This cover keeps fingers and fluff off the reduction gear on top of a drone's rotor pod, yet must let the propeller's downwash through to cool the motor. Taken from the rotor axis and the pod's top face, it encloses a 14.8 mm gear between 5.2 and 7.7 mm up, whose 5 mm hub passes on to the propeller at 12.7 mm, and, 8.9 mm toward the arm, a 4.1 mm pinion on a 1 mm motor shaft that ends 9.4 mm up, with motor claws round it that reach 5.3 mm out and 5.4 mm up. The pod offers four 1.2 mm studs on a 10.2 mm radius, at 45° to the arm, two 3 mm vents, 4.3 mm toward the arm and 7.7 mm to either side, that lead the air down to the motor, and two 1.6 mm holes 9.4 mm to either side, for 1.4 × 5 mm screws whose heads seat 1.6 mm below its top face; 240,000 a year.

The cover carries almost no load, so a 1.1 mm ABS moulding will do. A dome of 12 mm radius houses the gear, and a lower lobe of 5.9 mm radius covers pinion and claws. The dome ends 11.6 mm up, which leaves 1.1 mm under the propeller.

A 6 mm hole clears the turning hub by 0.5 mm all round. Two slots 4.2 mm wide, on the arm's axis, let the air in. One runs out through the eave. The other lies over the pinion, where it also makes room for the end of the motor's shaft, which stands higher than the lobe's ceiling.

The studs centre the cover from inside its wall. Two inner ribs take screws from within the pod, so none shows on top. The slots are open upward, and the mould forms them without slides.

The part in CadQuery (millimetres):

```python
"""Gear cover. The rotor axis is x = y = 0, the pod's top face lies at z = 28.8, and the arm is toward -x."""

import math
import cadquery as cq

COVER_WALL = 1.1
PLAY = 0.2
SMALL_SCREW = (1.4, 5)
SMALL_PILOT = 1.1
GAP_Z1 = 29
ARM_Z1 = GAP_Z1 - PLAY
DOME_SCREW_Y = 9.4
DOME_SEAT = 27.2
DOME_R, DOME_EAVE, DOME_RING, DOME_Z = 12, 36, (6.6, 39.2), 40.4
LOBE_X, LOBE_R, LOBE_Z = -9.7, 5.9, 38.4
DOME_SLOT_W, DOME_SLOT_R, DOME_SLOT_END = 4.2, 4.4, -11.3
GEAR_HUB_D = 5.0


def rise(length, angle):
    return abs(length) * math.tan(math.radians(angle))


def pilot(x, y, mouth, floor, d):
    """Cored hole for a thread-forming screw, d across half-way down."""
    taper = rise(floor - mouth, 0.65)
    return cq.Workplane(obj=cq.Solid.makeCone((d + taper) / 2, (d - taper) / 2, floor - mouth, cq.Vector(x, y, mouth)))


def rib(x0, x1, y0, y1, root, tip, draft=0.7):
    """A block that is x0..x1 by y0..y1 at z = tip and widens by its draft toward z = root."""
    grow = rise(tip - root, draft)
    width, depth = abs(x1 - x0), abs(y1 - y0)
    return (
        cq.Workplane("XY", origin=((x0 + x1) / 2, (y0 + y1) / 2, tip))
        .rect(width, depth)
        .workplane(offset=root - tip)
        .rect(width + 2 * grow, depth + 2 * grow)
        .loft(ruled=True)
    )


def dome(wall=0.0):
    """The gear cover's outer body about the rotor axis, or with a wall the room under it."""
    ring_r, ring_z = DOME_RING
    body = (
        cq.Workplane("XZ")
        .moveTo(0, DOME_Z - wall)
        .lineTo(0, ARM_Z1)
        .lineTo(DOME_R - wall, ARM_Z1)
        .lineTo(DOME_R - 0.3 - wall, DOME_EAVE - 0.4 * wall)
        .radiusArc((ring_r - 0.3 * wall, ring_z - wall), -8)
        .lineTo(ring_r - 0.4 - 0.3 * wall, ring_z + 0.5 - wall)
        .lineTo(4.2, DOME_Z - wall)
        .close()
        .revolve(360, (0, 0), (0, 1))
    )
    lobe = cq.Workplane(
        obj=cq.Solid.makeCone(LOBE_R - wall, LOBE_R - 0.4 - wall, LOBE_Z - wall - ARM_Z1, cq.Vector(LOBE_X, 0, ARM_Z1))
    )
    lobe = lobe.faces(">Z").edges().fillet(2.6 - wall)
    return body.union(lobe)


def dome_slots():
    """Two slots on the arm's axis that let the downwash in: one out through the eave, one over the pinion."""
    slots = cq.Workplane("XY")
    for start, end in ((DOME_SLOT_R, DOME_R + DOME_SLOT_W), (DOME_SLOT_END, -DOME_SLOT_R)):
        slots = slots.union(
            cq.Workplane("XY", origin=((start + end) / 2, 0, DOME_EAVE - 0.5))
            .slot2D(end - start, DOME_SLOT_W)
            .extrude(DOME_Z - DOME_EAVE + 1)
        )
    return slots


cover = dome().cut(dome(COVER_WALL))
for s in (-1, 1):
    screw_rib = rib(-1.5, 1.5, s * (DOME_SCREW_Y - 1.5), s * DOME_R, DOME_Z, ARM_Z1)
    cover = cover.union(screw_rib.intersect(dome(COVER_WALL / 2)))
for s in (-1, 1):
    cover = cover.cut(pilot(0, s * DOME_SCREW_Y, ARM_Z1, DOME_SEAT + SMALL_SCREW[1] + 1, SMALL_PILOT))
cover = cover.cut(cq.Workplane("XY", origin=(0, 0, DOME_EAVE)).circle((GEAR_HUB_D + 1) / 2).extrude(DOME_Z - DOME_EAVE))
cover = cover.cut(dome_slots())

result = cover
```
